This is the control panel in a vehicle's bowed rear end. Its outer face follows a 661.5 mm radius, and angles count from the middle, positive to the right seen from outside. Heights are above the floor.

The opening in the bodywork is 626 mm wide and runs from 57 up to 122, but only to 91 within 83 mm of the middle; from there its edge slopes up to 122 at 120 mm. The bodywork's wall passes just in front of the panel's upper edge.

It carries an emergency stop button (16 mm thread, 19.5 mm tall) at 20.6 degrees and height 92, which nothing may strike by accident. Two key switches, at -20.5 and 26.1 degrees, height 99, and a socket at -17 degrees, height 84, have 19 mm threads. Brackets behind it have 4 mm holes at x = ±140, heights 72 and 108, their faces 30.5 mm behind the panel's crown. Ribs cast on the vehicle's frame take a push on the panel. They lean back 1.5 degrees; at the stop button's height, two stand 20 mm to either side of its axis, 25 mm behind the outer face, and three at -22.65 and ±1.5 degrees, 5.5 mm behind it.

We need 1,500 a year, and as many front panels with the same outline and stop button but other switches.

Front and rear differ only in their switch holes, so one mould makes 3,000 blanks a year and the holes are drilled afterwards: here 16.25 mm for the stop button, 19.25 for the rest.

The panel is ABS with a 3 mm wall. It is 623 mm wide and its top edge reaches 6 mm past the opening, so the bodywork hides it. In the middle the edge dips to match.

The stop button sits in a cup 21 mm deep, which keeps its 19.5 mm height 1.5 mm behind the bow. A 20 mm cup would be too shallow: the bow drops 1.2 mm from the button's axis to the cup's sides, so a level bar across the cup would strike the button 0.7 mm before it met the rim. At 21 mm the rim stops the bar 0.3 mm short of the button. With the ribs where they are, the lower edge of the cup's back would be only 0.5 mm from them, too little for a casting. The frame's designer is therefore asked to move the two ribs behind the cup back 1 mm, to 26 mm behind the outer face, and to do the same at the front, whose panel has the same cup. The model below doesn't include the frame's ribs. The cup widens from 54 x 43 mm at its floor to 80 x 57 at the mouth. This lets a hand in and lets the part leave the mould.

The button lies some 90 mm outside the screws, too far for a 3 mm wall to bear a push. The cup's back therefore comes to rest on the frame's ribs. Its lower edge meets them first, after 1.5 mm with the ribs moved back.

No screw may show, so four bosses on the back reach to the brackets and take 3.5 mm tapping screws from behind. Their 2.8 mm pilot holes stop at the wall.

The part in CadQuery (millimetres):

```python
"""Rear fascia, drawn on the vehicle's nose: it faces -y, and z = 0 is the floor. Half a turn about z brings it to the rear."""

from math import cos, radians, sin, tan
import cadquery as cq

SIDES = (1, -1)  # right, left, seen from outside
BODY_PLAN = (402, 563, 668, 115)
BOW_R = BODY_PLAN[2]
BOW_Y = BOW_R - BODY_PLAN[1]  # the centre of each end's bow lies this far into the other half
SILL_Z = 57
TOP_Z = 256
SEAM = 0.5
NOTCH_X = 313
NOSE_X, NOSE_FLANK_X, NOSE_Z = 83, 120, 91
FASCIA_R, FASCIA_WALL, FASCIA_TOP = 661.5, 3, 128
CUP_ANGLE, CUP_Z, CUP_MOUTH, CUP_FLOOR, CUP_DEPTH, STOP_HOLE_D = 20.6, 92, (80, 57), (54, 43), 21, 16.25  # so deep that a level bar across the cup misses the button
KEY_HOLE_D = 19.25
MAIN_SWITCH_AT, RELEASE_AT, SERVICE_AT = (-20.5, 99), (26.1, 99), (-17, 84)  # two key switches and the 48 V service socket
FASCIA_BOSS_X, FASCIA_BOSS_Y = 140, -526
BOSS_D, BOSS_PILOT, BOSS_HEIGHTS = 7.5, 2.8, (72, 108)  # for 3.5 tapping screws


def lean(height, angle):
    return height * tan(radians(angle))


def on_bow(angle, z, r):
    """A workplane on the nose whose z points out of it, with its y upright."""
    s, c = sin(radians(angle)), cos(radians(angle))
    return cq.Workplane(cq.Plane(origin=(r * s, BOW_Y - r * c, z), xDir=(c, s, 0), normal=(s, -c, 0)))


def mirrored(points):
    return [*points, *((-x, y) for x, y in reversed(points))]


def cup(grow):
    """The stop button's recess, or with grow its back."""
    sketches = []
    for share in (-grow / CUP_DEPTH, 1.1):
        w, h = [f + (m - f) * share + 2 * grow for f, m in zip(CUP_FLOOR, CUP_MOUTH)]
        sketches.append(cq.Sketch().rect(w, h).vertices().fillet(h / 2 - 1))
    floor, mouth = sketches
    height = 1.1 * CUP_DEPTH + grow
    return (
        on_bow(CUP_ANGLE, CUP_Z, FASCIA_R - CUP_DEPTH - grow)
        .placeSketch(floor, mouth.moved(cq.Location(cq.Vector(0, 0, height))))
        .loft(ruled=True)
    )


def at_bosses(solid):
    """The solid at each screw boss, with its z pointing into the fascia."""
    return (
        cq.Workplane("XZ", origin=(0, FASCIA_BOSS_Y, 0))
        .pushPoints([(s * FASCIA_BOSS_X, z) for s in SIDES for z in BOSS_HEIGHTS])
        .eachpoint(lambda place: solid.moved(place), True)
    )


def screw_boss(length):
    return cq.Solid.makeCone(BOSS_D / 2, BOSS_D / 2 + lean(length, 1), length)


def screw_pilot(depth):
    return cq.Solid.makeCone(BOSS_PILOT / 2, BOSS_PILOT / 2 - lean(depth, 0.5), depth)


def bow_cylinder(r):
    return cq.Workplane("XY", origin=(0, BOW_Y, -TOP_Z)).circle(r).extrude(2 * TOP_Z)


def fascia_moulding():
    edge = [(NOTCH_X - 1.5, SILL_Z + SEAM), (NOTCH_X - 1.5, FASCIA_TOP), (NOSE_FLANK_X - 4, FASCIA_TOP), (NOSE_X - 5, NOSE_Z + 6)]
    outline = (
        cq.Workplane("XZ", origin=(0, -440, 0))
        .polyline(mirrored(edge))
        .close()
        .extrude(150)
        .edges("|Y")
        .fillet(6)
    )
    return (
        bow_cylinder(FASCIA_R)
        .cut(bow_cylinder(FASCIA_R - FASCIA_WALL))
        .union(cup(FASCIA_WALL))
        .union(at_bosses(screw_boss(14)))
        .intersect(bow_cylinder(FASCIA_R))
        .intersect(outline)
        .cut(cup(0))
        .cut(at_bosses(screw_pilot(12.5)))
    )


def fascia_holes():
    """Workplane and diameter of each hole that is drilled after moulding."""
    stop = (on_bow(CUP_ANGLE, CUP_Z, FASCIA_R - CUP_DEPTH), STOP_HOLE_D)
    return [stop, *((on_bow(*at, FASCIA_R), KEY_HOLE_D) for at in (MAIN_SWITCH_AT, RELEASE_AT, SERVICE_AT))]


result = fascia_moulding()
for place, d in fascia_holes():
    result = result.cut(place.circle(d / 2).extrude(FASCIA_WALL + 1, both=True))
```
